Flaps, ailerons and elevator of a small aircraft turn on a 4 mm rod, and we need the fixed half of their hinges. The rod runs in a bush 5.5 mm outside and 4 mm long. Its axis lies 24 mm behind the rear face of a 6 mm plywood spar, and a plywood rib runs forward from the spar beside each hinge. The tailplane's ribs have a window 18 mm high with 8 mm corner radii, centred on the hinge's height, which ends 20 mm ahead of the spar's front face. The moving surface has a round nose of 18 mm radius about the rod, with a slot 5.8 mm wide at the tightest hinge, open to 8 mm behind the axis. A servo at its peak pulls one hinge fore and aft with 440 N. One aircraft has 20, which makes 1,300 a year.

At 1,300 a year this should be a flat part with no bends. I cut it from 5 mm aluminium, which leaves 0.4 mm each side in the 5.8 mm slot and covers the 4 mm bush.

The eye is 12 mm across round a 5.5 mm reamed bore. That leaves 32 mm² of metal, so 440 N makes only 14 MPa. The eye ends 6 mm behind the axis, inside the slot's 8 mm.

Forward of the eye, two shoulders bear on the spar's rear face and set the 24 mm. A tenon 16 mm high goes through the spar and 38 mm along the rib, where it is bonded. In the tailplane the rib's window leaves about 340 mm² of bond, so 440 N makes 1.3 MPa. Its corners are cut back so that it finds the mortise.

The model, in FreeCAD:

```python
"""Hinge lug."""

import FreeCAD as App
import Part
from FreeCAD import Vector

REAR_SPAR_Y = 406
HINGE_Y = 430
LUG_T = 5
LUG_R = 6
LUG_BORE = 5.5
LUG_TENON = 16

shoulder = REAR_SPAR_Y - HINGE_Y
x = -LUG_T / 2
top = [(0, LUG_R), (shoulder + 8, LUG_R), (shoulder + 3, 12), (shoulder, 12), (shoulder, LUG_TENON / 2), (-66, LUG_TENON / 2), (-68, 6)]
outline = top + [(y, -z) for y, z in top[::-1]]
sides = Part.makePolygon([Vector(x, y, z) for y, z in outline])
nose = Part.Arc(Vector(x, 0, -LUG_R), Vector(x, LUG_R, 0), Vector(x, 0, LUG_R)).toShape()
profile = Part.Face(Part.Wire(sides.Edges + [nose]))
lug = profile.extrude(Vector(LUG_T, 0, 0))

bore = Part.makeCylinder(LUG_BORE / 2, LUG_T + 2, Vector(x - 1, 0, 0), Vector(1, 0, 0))

result = lug.cut(bore)
Part.show(result)
```
